Design the lid over a robot's battery hatch; it comes off by hand at every battery change and keeps grain dust out. Datum: x across, y aft from the hull's middle, z up from the floor. It continues a roof whose middle line has its corners (y,z) at (-300,213), (-174,280), (-70,293), (115,299) and (245,269), the inner three rounded at radii 120, 900 and 450, and which is crowned at radius 320. The hull's sides lean in by 14.5 degrees, starting at z 204 from 0.4 inside the line (±107,-196) to (±128,144). The lid fills a recess 10 deep from y -155 aft, its front edges running to (±130,-85). Behind, a light and a panel border the recess, up to 8 inside the line (±130,103) to (±67.5,128.5), and the panel has a hollow for fingers under the lid's tail, from y 123 aft and down to z 262. The hatch has corners (±50,-115), (±77,-92), (±78,96), (±48,113). Soft foam, 5 wide and 4 thick, lies round it on the recess floor, 2 from the edge. A pocket 20.8 wide in the recess's front wall reaches to y -160.5, its ceiling 4 below a plane through (0,-154,282) that rises aft by 10 degrees, so about 4.6 below the roof. An M12 quarter-turn latch with a 15 mm square collar stands at y 100. Its pull, 77 long and 17 wide, lies 1.6 above the roof, and the pull's hub, 14 across, reaches 3.4 below the roof. Deck magnets, 12 across, face up at (±20,-131,277.5) and (±93,96,275.5), each pulling 25 N on its fellow. 300 a year.

The lid is handled often and may be dropped, so I mould it in tough polycarbonate: 3 mm on top, with a 2.2 mm skirt.

A toe 20 wide and 3 thick reaches 4.5 ahead of the lid's edge into the front pocket and holds that end without a hinge, so the lid lifts right off. At the tail a boss takes the latch. Its square well keeps the collar from turning.

A rib under the top follows the foam's middle and reaches 7.3 below the roof. The foam's top lies 6 below, so it is squeezed by 1.3 of 4 mm. I estimate 35 N for that. Four magnets in bosses pull with 4 x 25 = 100 N once they touch, so they hold the lid down before the latch turns, and their touching faces set its height.

The skirt is open at the tail, where fingers reach in. Two shallow notches, 3.6 deep, give a grip at the sides.

CAD program (CadQuery, mm):

```python
"""Lid."""

import math
import cadquery as cq

LEFT, RIGHT = -1, 1
SIDES = (LEFT, RIGHT)
WALL = 3
SHOULDER_Z = 204
BAND_INSET = 0.4
DRAFT = 1
NOSE = [(0, -281, 400), (66, -276, 34), (107, -196, 25)]
HIP, WAIST = (128, 144, 70), (53, 227.5)
HULL = [*NOSE, HIP, (*WAIST, 30), (0, 235, 150)]
SIDE_LEANS = (12, 14, 14.5, 19, 27)
ROOF, ROOF_RADII, ROOF_CROWN = [(-300, 213), (-174, 280), (-70, 293), (115, 299), (245, 269)], (120, 900, 450), 320
DECK = 10  # under the roof
LID_FRONT = [(0, -162, 42), (130, -85, 0)]
LIGHT_LINE = [(130, 103, 0), (67.5, 128.5, 6), (56, 171, 9), (0, 181, 170)]
LID_TAIL, LID_INSETS, LID_SKIRT = [(53, 134.4, 5), (52, 148, 4)], (0.8, 0, 9.8, 0, -0.6), 2.2
GRIP_NOTCH, GRIP_DEEP = [(120, -60, 0), (75, -45, 14), (83, 35, 14), (120, 50, 0)], 3.6
LID_SEAM, LID_SEAM_W, LID_SEAM_DEEP = [(79, -101, 10), (83, 103, 12), (52, 103, 2), (47, 120, 3), (0, 129, 150)], 1.2, 0.5
LID_CROSS_Y, LID_RIDGE, LID_STEP, LID_STUDS, LID_STUD_D = -106, (10, -33, 56), (40, 139, 1), [(0, -118), (65, 110)], (4, 6.5)  # ridges: x, from, to; the tail's step: x, y, depth
LID_CREASES = [((12, -118), (24, -136)), ((0, -121), (0, -130)), ((43, 124), (43, 138))]  # short seams on the right half: from, to
LID_TAIL_SEAM_Y, LID_NOTCH_Y, LID_NOTCH_L, LID_NOTCH_DEEP = 134, (-87, -24, 23, 82), 15, 0.8
PULL_Y = 100
PULL_L = 77
PULL_W = 17
PULL_PLINTH = 1.4
PULL_HUB = 5
LATCH_D = 12
LATCH_SQUARE = 15
LATCH_FLANGE = 1.8
LATCH_BOSS = 20
LATCH_SEAT = -7.4
PULL_Z = PULL_PLINTH + 0.2
LATCH_TOP = PULL_Z - PULL_HUB - 0.2
LATCH_FLOOR = LATCH_TOP - LATCH_FLANGE
LID_PIVOT = (0, -154, 282)
TOE_W = 20
TOE_REACH = 4.5
TOE_DEPTHS = (4.2, 7.2)
TOE_RAKE = 10
HATCH = [(50, -115, 12), (77, -92, 12), (78, 96, 12), (48, 113, 12)]
HATCH_SEAL = (2, 7)
SEAL_RIB_DEEP = 7.3
MAGNETS = [(20, -131, 277.5), (93, 96, 275.5)]
MAGNET_D = 12
MAGNET_T = 3
MAGNET_BOSS = 7.7


def tan(degrees):
    return math.tan(math.radians(degrees))


def polar(radius, degrees):
    return radius * math.cos(math.radians(degrees)), radius * math.sin(math.radians(degrees))


def mirrored(points):
    """The points on both sides of the middle plane."""
    return [(side * x, *rest) for x, *rest in points for side in (SIDES if x else (RIGHT,))]


def ring(corners, z=0, inset=0):
    """A closed outline through anticlockwise corners (x, y, radius), its edges moved in by inset (one number, or one for each edge)."""
    count = len(corners)
    insets = list(inset) if isinstance(inset, (list, tuple)) else [inset] * count
    points = [cq.Vector(x, y, z) for x, y, _ in corners]
    ways = [(points[(k + 1) % count] - points[k]).normalized() for k in range(count)]
    bends = []
    for k, (_, _, radius) in enumerate(corners):
        before, after, a, b = ways[k - 1], ways[k], insets[k - 1], insets[k]
        turn = before.cross(after).z
        corner = points[k] + (after * a - before * b) * (1 / turn)
        radius = radius and max(radius - math.copysign(1, turn) * min(a, b), 0.6 * radius)
        half = before.getAngle(after) / 2
        middle = corner + (after - before).normalized() * (radius * (1 / math.cos(half) - 1))
        reach = radius * math.tan(half)
        bends.append((corner - before * reach, middle, corner + after * reach, radius))
    edges = []
    for k, (start, middle, end, radius) in enumerate(bends):
        edges += [cq.Edge.makeThreePointArc(start, middle, end)] if radius else []
        edges.append(cq.Edge.makeLine(end, bends[(k + 1) % count][0]))
    return cq.Wire.assembleEdges(edges)


def plan(half, z=0, inset=0):
    """A symmetric outline from its right half; a list of insets runs along that half, with those of the edges that cross the middle at its ends."""
    whole = [*half, *((-x, y, r) for x, y, r in half[::-1] if x)]
    if isinstance(inset, (list, tuple)):
        front, back = (inset[:1] if half[0][0] else []), (inset[-1:] if half[-1][0] else [])
        along = inset[len(front) : len(inset) - len(back)]
        inset = [*along, *back, *along[::-1], *front]
    return ring(whole, z, inset)


def loft(*wires):
    return cq.Workplane(obj=cq.Solid.makeLoft(list(wires), True))


def stack(half, *levels):
    """A solid through the outline at several (height, inset)."""
    return loft(*(plan(half, z, inset) for z, inset in levels))


def moved(inset, more):
    return [i + more for i in inset] if isinstance(inset, (list, tuple)) else inset + more


def drafted(half, low, high, inset=0, draft=DRAFT):
    """A prism on the outline that narrows upward by the draft; inset holds at the low end."""
    more = (high - low) * tan(draft)
    return stack(half, (low, inset), (high, moved(inset, more)))


def post(x, y, root, tip, radius, draft=DRAFT):
    """A round boss or core pin of that radius at its tip, wider toward its root."""
    length = abs(tip - root)
    way = cq.Vector(0, 0, math.copysign(1, tip - root))
    return cq.Workplane(obj=cq.Solid.makeCone(radius + length * tan(draft), radius, length, cq.Vector(x, y, root), way))


def pin(x, y, start, end, diameter):
    return cq.Workplane("XY", origin=(x, y, start)).circle(diameter / 2).extrude(end - start)


def rib(x0, x1, y0, y1, root, tip, draft=DRAFT):
    """A wall with those sizes at its tip, thicker toward its root."""
    corners = [(x0, y0, 0), (x1, y0, 0), (x1, y1, 0), (x0, y1, 0)]
    return loft(ring(corners, root, -abs(tip - root) * tan(draft)), ring(corners, tip))


def block(x0, x1, y0, y1, z0, z1):
    return cq.Workplane("XY", origin=(x0, y0, z0)).box(x1 - x0, y1 - y0, z1 - z0, centered=False)


def both_sides(solid):
    return [solid, solid.mirror("YZ")]


def group(parts):
    """All the parts on one stack."""
    whole = cq.Workplane("XY")
    for part in parts:
        whole.add(part)
    return whole


LID = [*LID_FRONT, LIGHT_LINE[0], *LID_TAIL]


def roof_bend(k):
    """The start, middle, end and centre of the arc at a corner of the roof's middle line."""
    before, corner, after = (cq.Vector(0, *point) for point in ROOF[k - 1 : k + 2])
    radius = ROOF_RADII[k - 1]
    a, b = (before - corner).normalized(), (after - corner).normalized()
    half = a.getAngle(b) / 2
    inward = (a + b).normalized()
    centre = corner + inward * (radius / math.sin(half))
    reach = radius / math.tan(half)
    return corner + a * reach, centre - inward * radius, corner + b * reach, centre


def sky(depth=0):
    """All that lies above the crowned roof, lowered by depth."""
    edges, last = [], cq.Vector(0, *ROOF[0])
    for k in range(1, len(ROOF) - 1):
        start, middle, end, _ = roof_bend(k)
        edges += [cq.Edge.makeLine(last, start), cq.Edge.makeThreePointArc(start, middle, end)]
        last = end
    edges.append(cq.Edge.makeLine(last, cq.Vector(0, *ROOF[-1])))
    spine = cq.Workplane(obj=cq.Wire.assembleEdges(edges))
    fall = cq.Vector(0, ROOF[0][0] - ROOF[1][0], ROOF[0][1] - ROOF[1][1])
    side = math.sqrt((ROOF_CROWN - depth) ** 2 - 140**2) - ROOF_CROWN
    return (
        cq.Workplane(cq.Plane((0, *ROOF[0]), (1, 0, 0), fall))
        .moveTo(-140, side)
        .threePointArc((0, -depth), (140, side))
        .lineTo(140, 65)
        .lineTo(-140, 65)
        .close()
        .sweep(spine, transition="transformed")
    )


def hull_sides(wall=0):
    """The hull's leaning sides, from the shoulder up."""
    inset, z = BAND_INSET + 1.03 * wall, SHOULDER_Z - wall / 4
    return stack(HULL, (z, inset), (z + 104, [inset + 104 * tan(lean) for lean in SIDE_LEANS]))


def roof_layer(solid, top, bottom):
    """What lies of the solid between two depths under the roof."""
    return solid.intersect(sky(bottom)).cut(sky(top))


def toe_plane():
    """At the lid's tip, y rising aft along its toe."""
    return cq.Plane(LID_PIVOT, (1, 0, 0), (0, *polar(1, 90 + TOE_RAKE)))


def pull_outline(y=0):
    corner = PULL_W / 2 - 0.5
    return [(PULL_W / 2, y - PULL_L / 2, corner), (PULL_W / 2, y + PULL_L / 2, corner)]


def crest_centre():
    """The centre of the rear arc of the roof's middle line."""
    return roof_bend(3)[-1]


def ridge(lift):
    """What lies under that arc, raised by lift."""
    plane = cq.Plane(crest_centre() - cq.Vector(50, 0, 0), (0, 0, -1), (1, 0, 0))
    return cq.Workplane(plane).circle(ROOF_RADII[-1] + lift).extrude(100)


def latch_plane():
    """Touches the roof on the latch's axis, y aft."""
    centre, radius = crest_centre(), ROOF_RADII[-1]
    up = cq.Vector(0, *polar(1, math.degrees(math.acos((PULL_Y - centre.y) / radius))))
    return cq.Plane(centre + up * radius, (1, 0, 0), up)


def under_toe(depth):
    """What lies more than depth under the lid's tip, as wide as its toe."""
    below = cq.Workplane(toe_plane()).workplane(offset=-40).rect(60, 60).extrude(40 - depth)
    return block(-TOE_W / 2, TOE_W / 2, LID_PIVOT[1] - TOE_REACH, LID_PIVOT[1] + 4.5, 255, 300).intersect(below)


def lid_room(wall):
    """The room inside the lid's skirt, which is open at the tail."""
    return drafted(LID, 255, 305, [i + wall for i in LID_INSETS[:-1]] + [-4]).intersect(hull_sides(wall))


def grips(grow):
    """Prisms on the outlines of the lid's two finger notches."""
    return both_sides(loft(ring(GRIP_NOTCH[::-1], 265, 1.5 - grow), ring(GRIP_NOTCH[::-1], 300, -1.5 - grow)))


def crease(start, end):
    """A prism on a straight seam."""
    way = cq.Vector(*end) - cq.Vector(*start)
    return cq.Workplane(cq.Plane((*start, 270), way, (0, 0, 1))).box(way.Length, LID_SEAM_W, 35, centered=(False, True, False))


def lid_marks():
    """Prisms on the seams of the lid's top and round its three studs."""
    w, tail = LID_SEAM_W / 2, LID_CREASES[-1][0][0]
    seam = drafted(LID_SEAM, 270, 305, -w, 0).cut(drafted(LID_SEAM, 269, 306, w, 0))
    rings = [pin(x, y, 270, 305, LID_STUD_D[1]).cut(pin(x, y, 270, 305, LID_STUD_D[0])) for x, y in mirrored(LID_STUDS)]
    creases = [crease(*ends) for line in LID_CREASES for ends in zip(*(mirrored([point]) for point in line))]
    creases += [crease((side * tail, LID_TAIL_SEAM_Y), (side * (PULL_W / 2 + 3), LID_TAIL_SEAM_Y)) for side in SIDES]
    return [seam, crease((-82, LID_CROSS_Y), (82, LID_CROSS_Y)), *rings, *creases]


def square(size, corner):
    return [(size / 2, -size / 2, corner), (size / 2, size / 2, corner)]


def latch_well():
    """Takes the pull's hub, and keeps the latch's square collar from turning."""
    return drafted(square(LATCH_SQUARE + 0.2, 1), LATCH_FLOOR, PULL_Z + 2, 0, -5)


middle, (x, front, back), (half, edge, drop) = sum(HATCH_SEAL) / 2, LID_RIDGE, LID_STEP
seal_rib = drafted(HATCH, 270, 300, -middle - 0.7, -DRAFT).cut(drafted(HATCH, 269, 301, 0.7 - middle))
ridges = [roof_layer(prism, -LID_SEAM_DEEP, 1) for prism in both_sides(block(x - LID_SEAM_W, x + LID_SEAM_W, front, back, 285, 305))]
pads = [grip.intersect(sky(GRIP_DEEP + LID_SKIRT)) for grip in grips(LID_SKIRT)]
notches = [
    notch
    for y in LID_NOTCH_Y
    for notch in both_sides(rib(85, 130, y - LID_NOTCH_L / 2, y + LID_NOTCH_L / 2, 295, 255).cut(hull_sides(LID_NOTCH_DEEP)))
]
dents = [grip.intersect(sky(GRIP_DEEP)) for grip in grips(0)]
seam_sky = sky(LID_SEAM_DEEP)
marks = [mark.intersect(seam_sky) for mark in lid_marks()]
plinth = drafted(pull_outline(PULL_Y), 288, 310, -1.4).intersect(ridge(PULL_PLINTH)).intersect(sky(1))
step = drafted([(half - 4, edge + 1, 3), (half + 4, edge + 15, 0)], 280, 305, 0, 0).intersect(sky(drop))
room = lid_room(LID_SKIRT).cut(sky(WALL)).cut(group([seal_rib.intersect(sky(SEAL_RIB_DEEP)), *pads]))
bosses = [post(x, y, z + 14, z + 0.2, MAGNET_BOSS).cut(sky(WALL - 1)) for x, y, z in mirrored(MAGNETS)]
magnets = [pin(x, y, z, z + MAGNET_T, MAGNET_D + 0.2) for x, y, z in mirrored(MAGNETS)]

lid = (
    roof_layer(drafted(LID, 255, 305, LID_INSETS).intersect(hull_sides()), 0, DECK - 0.3)
    .union(group([plinth, *ridges, under_toe(TOE_DEPTHS[0])]))
    .cut(group([*dents, *marks, *notches]))
    .cut(step)
    .cut(group([room, under_toe(TOE_DEPTHS[1])]))
    .union(group(bosses))
    .cut(group(magnets))
)

latch = cq.Location(latch_plane())
lid = (
    lid.union(drafted(square(LATCH_BOSS, 3), LATCH_SEAT, 1 - WALL, 0, -5).val().moved(latch))
    .cut(post(0, 0, LATCH_FLOOR + 1, LATCH_SEAT, LATCH_D / 2 + 0.1, 5).val().moved(latch))
    .cut(latch_well().val().moved(latch))
)

result = lid
```
